This hollow rotor of a servo motor carries eight flat-backed magnets, 12 mm wide, 55 mm long and 3 mm thick, under a band 51.5 mm across, while a greased nut sleeve 36 mm across slides inside it. Taking the front bearing's front face as datum, that bearing is 40 x 52 x 7 mm, the magnets lie from 25 to 80 mm, and a hub seat 37.55 mm across fills the bore from 123 to 131 mm, with three 3 mm pins standing out of it at 127.5 mm; ahead of the bearing, a grease trap in the front head lies 7.5 to 11.5 mm forward. It turns at 3,660 rpm with 5.2 N m at peak, must be balanced after banding, and must keep grease off the winding; 500 a year.

The tube is also the magnets' return path, so it is plain S355, turned from seamless tube with bore and bearing journal in one chucking. The 37.5 mm bore clears the sleeve by 0.75 mm all round and presses on the hub by 0.05 mm.

Under the magnets the tube is 48 mm across. Eight flats are milled 22.4 mm from the axis, leaving ribs 0.8 mm high that locate the magnets sideways. At a magnet's edge 4.4 mm of steel remain; half a magnet, 6 mm at about 1 T, puts 1.4 T through it.

The ends are 43 mm across. Three rings of holes there take balancing putty. They are 1.5 mm deep in a 2.75 mm wall, so no grease gets through. The pin holes are 3.3 mm, free on the pins, which only back up the press fit. The front lip reaches 1 mm into the trap's width and throws spent grease there.

The model, in CadQuery:

```python
"""Rotor tube, built along z from the tip of its front lip toward the rear; the front bearing's front face lies at z = 8.5.

Names in _X, and TRAP_Z, count from the front head's mounting face, 47 ahead of that bearing face.
"""

import math
import cadquery as cq

HEAD_L = 29.5
DOWEL_D = 3
DOWEL_SLIP = DOWEL_D + 0.3
FRONT_BEARING = (40, 52, 7)  # 6808: bore, outside, width; it passes the stator's bore and leads the rotor through it
FRONT_BEARING_X = 47
STACK_L = 55
STATOR_X = 72
POLES = 8
MAGNET_W = 12
BUMPER_T = 5
TRAP_Z = HEAD_L + BUMPER_T + 1
TRAP_W = 4
NUT_L = 36
NUT_X = 123
TUBE_THREAD_L = 11
SLEEVE_THREAD_L = TUBE_THREAD_L
SLEEVE_LIP = 3
SLEEVE_X = NUT_X - SLEEVE_THREAD_L
SLEEVE_SEAT = SLEEVE_THREAD_L + NUT_L
SLEEVE_L = SLEEVE_SEAT + SLEEVE_LIP
OVERTRAVEL = 1
STOP_BEARING, STOP_RECESS = (19, 34, 3.7), 1.7
STOP_X = SLEEVE_X + SLEEVE_L + BUMPER_T + OVERTRAVEL
TAPER_X = STOP_X + STOP_BEARING[2]
HUB_X = TAPER_X - STOP_RECESS
ROTOR_BORE = 37.5
HUB_SEAT_L = 8
BEARING_PRESS = 0.015
PINS = 3
PIN_Z = 4.5
PIN_ANGLES = [360 * k / PINS for k in range(PINS)]
ROTOR_D, ROTOR_END_D, ROTOR_LIP_D, ROTOR_X = 48, 43, FRONT_BEARING[0] - 0.2, TRAP_Z + TRAP_W - 1
ROTOR_L = HUB_X + HUB_SEAT_L - ROTOR_X
JOURNAL_Z, YOKE_Z, YOKE_L = FRONT_BEARING_X - ROTOR_X, STATOR_X - 2 - ROTOR_X, STACK_L + 4
ROTOR_OUTSIDE = [(ROTOR_LIP_D, 0, 0.3), (ROTOR_LIP_D, JOURNAL_Z - 1), (FRONT_BEARING[0] + BEARING_PRESS, JOURNAL_Z - 0.5), (FRONT_BEARING[0] + BEARING_PRESS, JOURNAL_Z + FRONT_BEARING[2]),
                 (ROTOR_END_D, JOURNAL_Z + FRONT_BEARING[2]), (ROTOR_END_D, YOKE_Z), (ROTOR_D, YOKE_Z, 0.3), (ROTOR_D, YOKE_Z + YOKE_L, 0.3), (ROTOR_END_D, YOKE_Z + YOKE_L), (ROTOR_END_D, ROTOR_L, 0.3)]
ROTOR_INSIDE = [(ROTOR_BORE, 0, 0.3), (ROTOR_BORE, ROTOR_L, 0.4)]
SEAT_FLOOR = 22.4
SEAT_W = MAGNET_W + 0.2
SEAT_Z = STATOR_X + STACK_L / 2 - ROTOR_X
BALANCE_D, BALANCE_DEPTH, BALANCE_RINGS = 6, 1.5, (24, 103, 111)


def contour(corners, outside=True):
    """The points (diameter, z) of a turned contour, with its chamfers; its two ends run out into end faces."""
    face = -10 if outside else 10
    path = [(corners[0][0] + face, corners[0][1]), *corners, (corners[-1][0] + face, corners[-1][1])]
    points = []
    for before, (d, z, *cut), after in zip(path, path[1:], path[2:]):
        for other in (before, after) if cut else ():
            share = cut[0] / math.hypot((other[0] - d) / 2, other[1] - z)
            points.append((d + (other[0] - d) * share, z + (other[1] - z) * share))
        if not cut:
            points.append((d, z))
    return points


def half_section(outside, inside):
    """Half of a turned shape."""
    points = contour(outside) + contour(inside, False)[::-1]
    return cq.Workplane("XZ").polyline([(d / 2, z) for d, z in points]).close()


def radial(radius, angle, z):
    """A workplane on a round face, with its z pointing outward."""
    x, y = math.cos(math.radians(angle)), math.sin(math.radians(angle))
    return cq.Workplane(cq.Plane(origin=(radius * x, radius * y, z), xDir=(0, 0, -1), normal=(x, y, 0)))


rotor = half_section(ROTOR_OUTSIDE, ROTOR_INSIDE).revolve(360, (0, 0, 0), (0, 1, 0))

for k in range(POLES):
    angle = 360 * k / POLES
    rotor = rotor.cut(radial(SEAT_FLOOR, angle, SEAT_Z).slot2D(STACK_L + SEAT_W, SEAT_W).extrude(ROTOR_D / 2 - SEAT_FLOOR + 1))
    for z in BALANCE_RINGS:
        rotor = rotor.cut(radial(ROTOR_END_D / 2, angle, z).circle(BALANCE_D / 2).extrude(-BALANCE_DEPTH))

for angle in PIN_ANGLES:
    rotor = rotor.cut(radial(ROTOR_END_D / 2, angle, HUB_X + PIN_Z - ROTOR_X).circle(DOWEL_SLIP / 2).extrude(ROTOR_BORE - ROTOR_END_D))

result = rotor
```
